Two cranks turn side by side in a toy's gearbox, one slow and one fast. We need a single link that adds their up-and-down motions and passes the sum to a vertical rod.

Measure from the rod's pivot, a 3.8 mm boss that moves only vertically. The slow crank's axis is 10 mm behind it with a throw of 3.4 mm, the fast one's 30 mm behind with a throw of 4.2 mm. Both axes are level with the middle of the rod's travel, and both pins are 4 mm across. The link may tilt up to 22.3 degrees either way.

Between the crank faces and the rod's plate there are 3.3 mm. On the boss, the link runs between a shoulder and a washer-head screw, 2.95 mm apart. If a child holds the rod, the fast pin pushes with 32 N, the slow one reacts with 96 N and the rod with 64 N. Greased, indoor use; 50,000 a year.

Since the pivot can't move sideways, each crank pin must slide along the link. So it gets one round hole and two slots.

The slots are 4.15 mm wide, 0.15 mm more than the pins. Their centres run from 6.1 to 14.5 mm and from 25.3 to 35.3 mm, which covers both throws with the link tilted. The pivot hole is 4 mm.

Bending is worst at the slow pin: 32 N x 20 mm = 640 N mm. With a width of 9 mm throughout and a thickness of 2.6 mm, the two walls beside the slot have a section modulus of 31.7 mm3, which gives 20 MPa if they bend as one. But the slow pin presses on one wall only, then 2.43 mm deep and 8.4 mm long between the slot's round ends. At its end toward the rod, that wall takes 96 N x 8.4 mm / 8 = 101 N mm from the pin and 8 N x 4.2 mm = 34 N mm from its share of the shear. With the wall's own 2.55 mm3 that is 53 MPa, and the link's bending adds (640 - 101) N mm / 6.58 mm / 6.3 mm2 = 13 MPa.

Acetal yields at about 65 MPa, so at 66 MPa a link of that width is too weak for a held rod. From 4 to 18 mm behind the pivot it is therefore 11 mm wide. There the wall is 3.43 mm deep and has 5.08 mm3, so the same moments give 26 MPa, and the link's bending adds (640 - 101) N mm / 7.58 mm / 8.9 mm2 = 8 MPa: 34 MPa in all, about half the yield. The pivot's end stays 9 mm wide, to pass under the rod's guide post.

Acetal slides well on the pins. The 2.6 mm also leaves 0.7 mm of the 3.3 mm gap at the cranks, and 0.35 mm of side play on the boss.

It is a flat plate, 45 mm long, from a simple two-plate mould.

The part in CadQuery (millimetres):

```python
"""Lever. Origin on the rod's pivot, x along its two slots."""

import math
import cadquery as cq

GUIDE_SLOT = 4
CYCLE_AT, PECK_AT = (-39, 46), (-59, 46)
CYCLE_THROW, PECK_THROW, LEVER_REACH, CRANK_PIN_D = 3.4, 4.2, 10, 4  # the pins bear the stalled motor at 25 MPa
LEVER_T = 2.6
LEVER_W = 9
BROAD_W, BROAD_SPAN = 11, (4, 18)  # beside the slow pin, which presses on one wall only
LEVER_PLAY = 0.15


def toward(point, distance, degrees):
    return point[0] + distance * math.cos(math.radians(degrees)), point[1] + distance * math.sin(math.radians(degrees))


def bearing(a, b):
    return math.degrees(math.atan2(b[1] - a[1], b[0] - a[0]))


SHAFT_SPAN = math.dist(PECK_AT, CYCLE_AT)
CYCLE_PIN, PECK_PIN = toward(CYCLE_AT, CYCLE_THROW, 90), toward(PECK_AT, PECK_THROW, -90)
LEVER_TURN = bearing(CYCLE_PIN, PECK_PIN)

lean = 1 / math.cos(math.radians(LEVER_TURN - 180))
far = (LEVER_REACH + SHAFT_SPAN + PECK_THROW) * lean
lever = (
    cq.Workplane("XY")
    .moveTo(far / 2 - 0.3, 0)
    .slot2D(far - 0.6 + LEVER_W, LEVER_W)
    .extrude(LEVER_T)
    .moveTo(sum(BROAD_SPAN) / 2, 0)
    .rect(BROAD_SPAN[1] - BROAD_SPAN[0], BROAD_W)
    .extrude(LEVER_T)
    .moveTo(0, 0)
    .circle(GUIDE_SLOT / 2)
    .cutBlind(LEVER_T)
)
for middle, throw in ((LEVER_REACH, CYCLE_THROW), (LEVER_REACH + SHAFT_SPAN, PECK_THROW)):
    width = CRANK_PIN_D + LEVER_PLAY
    lever = lever.moveTo(middle + 0.3, 0).slot2D(2 * throw + 1.6 + width, width).cutBlind(LEVER_T)

result = lever
```
